One upright of a hand truck's bolted ladder frame; 2,000 a year. Heights are from its foot, depths from its front face.
- 30 × 30 crossbars butt on the inner face, centred at depth 17: at heights 48, 270, 430 and 1131 with one M8 end screw each, at 780 with four M5 on a 23 mm square.
- Two 8 mm dowels from the lowest bar, depth 26.5, heights 40 and 56, push up with 11.5 kN together.
- A 12 mm hinge pin at depth 10, height 20, pushes down with 12.7 kN.
- On the back, 11 mm from the inner face: M6 screws at 45 and 167, M5 at 506 and 553.
- On the outside, depth 17: an M5 guard screw at 240; a handle joint at 1095 with one M8 and two M5 screws 13.5 above and below, into a 20 × 44 × 8 nut plate inside the rail. The joint's lips straddle a 34 mm depth and bring 115 N m.

The section is constant and everything else is holes, so I extrude it in 6061-T6, saw it, drill it in a jig and anodise it. The joint's lips fix the depth at 34 mm; the width is 23.

The outer wall is 3 mm. Front and back walls are 6 mm, which gives the M6 and M5 screws on the back 6 mm of thread. The hollow is 22 × 12 mm, so the nut plate slides in from the end.

The inner side is solid for 8 mm beside a groove 9 wide and 5 deep. The dowels bear there: 5.75 kN / (8 × 8 mm) = 90 MPa. In a 3 mm wall it would be 240 MPa, about the metal's yield.

An M8 screw pulling across a hollow would crush it. At those four bars the inner side is therefore opened to 12.2 mm, for a sleeve that stands on the outer wall and meets the bar's end. The rail ends at 1146, flush with the top bar.

CAD program (CadQuery, mm):

```python
"""Near rail."""

import math
import cadquery as cq

RAIL_D, RAIL_W, RAIL_L, RAIL_WALL, RAIL_END_WALL = 34, 23, 1146, 3, 6
GROOVE_W, GROOVE_D = 9, 5
INNER = 166  # middle to a rail's inner face
RAIL_U = RAIL_D / 2
BAR_PORTS = 23
DRIVE_BARS, MID_BAR, TOP_BAR = (48, 270, 430), 780, 1131
SLEEVE_HOLE = 12.2
DOWEL_IN = 8
DOWEL_HOLE = 8.1
DOWEL_PORTS = [(9.5, k * 8) for k in (-1, 1)]
GUARD_SCREWS = 192
GUARD_TOP_SCREW = DRIVE_BARS[0] + GUARD_SCREWS
PIVOT_U = 10
PIVOT_W = 20
PIN_D = 12
STRUT_Y = 177
BRACKET_SCREWS = (45, 167)
FITTING_SCREWS = (506, 553)
JOINT_W = 1095
DISC_SCREW_R = 13.5


def tan(angle):
    return math.tan(math.radians(angle))


# The outside of the rail; its grooved face lies on y = 0.
front, back, floor = RAIL_U - GROOVE_W / 2, RAIL_U + GROOVE_W / 2, GROOVE_D + RAIL_WALL
groove = cq.Workplane("XY", origin=(front, -GROOVE_D, 0)).box(GROOVE_W, GROOVE_D + 1, RAIL_L, centered=False)
skin = (
    cq.Workplane("XY", origin=(0, -RAIL_W, 0))
    .box(RAIL_D, RAIL_W, RAIL_L, centered=False)
    .edges("|Z and <Y").fillet(2)
    .edges("|Z and >Y").fillet(1)
    .cut(groove)
    .edges("|Z")
    .edges(cq.selectors.BoxSelector((front - 0.1, -GROOVE_D - 0.1, 0), (back + 0.1, 0.1, RAIL_L)))
    .fillet(0.5)
)

# solid beside the groove, where the hinge pin and the dowels bear
roof = RAIL_W - RAIL_WALL
room = (
    cq.Workplane("XY", origin=(RAIL_END_WALL, -roof, 0))
    .box(RAIL_D - 2 * RAIL_END_WALL, roof - floor, RAIL_L, centered=False)
    .edges("|Z").fillet(0.5)
)

grooved_face = cq.Workplane("XZ")
plain_face = cq.Workplane("XZ", origin=(0, -RAIL_W, 0))
end_face = cq.Workplane("YZ", origin=(RAIL_D, 0, 0))
bars = [(RAIL_U, w) for w in (*DRIVE_BARS, TOP_BAR)]
strut = INNER - STRUT_Y

part = (
    skin.cut(room)
    # bars and their sleeves, and the joint
    .copyWorkplane(plain_face)
    .pushPoints([*bars, (RAIL_U, JOINT_W)]).circle(8.5 / 2).cutBlind(-5)
    .copyWorkplane(grooved_face)
    .pushPoints(bars).circle(SLEEVE_HOLE / 2).cutBlind(10)
    # disc screws
    .copyWorkplane(plain_face)
    .pushPoints([(RAIL_U, JOINT_W + k * DISC_SCREW_R) for k in (-1, 1)]).circle(5.5 / 2).cutBlind(-5)
    # middle bar, hinge pin and guard screw, right through
    .copyWorkplane(grooved_face)
    .pushPoints([(RAIL_U + i * BAR_PORTS / 2, MID_BAR + k * BAR_PORTS / 2) for i in (-1, 1) for k in (-1, 1)])
    .circle(5.5 / 2).cutThruAll()
    .copyWorkplane(grooved_face)
    .pushPoints([(PIVOT_U, PIVOT_W)]).circle(PIN_D / 2).cutThruAll()
    .copyWorkplane(grooved_face)
    .pushPoints([(RAIL_U, GUARD_TOP_SCREW)]).circle(5 / 2).cutThruAll()
)

# dowel holes, with the drill's point
r = DOWEL_HOLE / 2
for x, y in DOWEL_PORTS:
    drill = (
        cq.Workplane("XY", origin=(RAIL_U + x, 0, DRIVE_BARS[0] + y))
        .polyline([(0, 1), (r, 1), (r, -DOWEL_IN - 1), (0, -DOWEL_IN - 1 - r / tan(59))])
        .close()
        .revolve(360, (0, 0), (0, 1))
    )
    part = part.cut(drill)

# bracket and fitting screws
for size, ws in ((6, BRACKET_SCREWS), (5, FITTING_SCREWS)):
    part = (
        part.copyWorkplane(end_face)
        .pushPoints([(strut, w) for w in ws]).circle(size / 2).cutBlind(-8)
    )

result = part
```
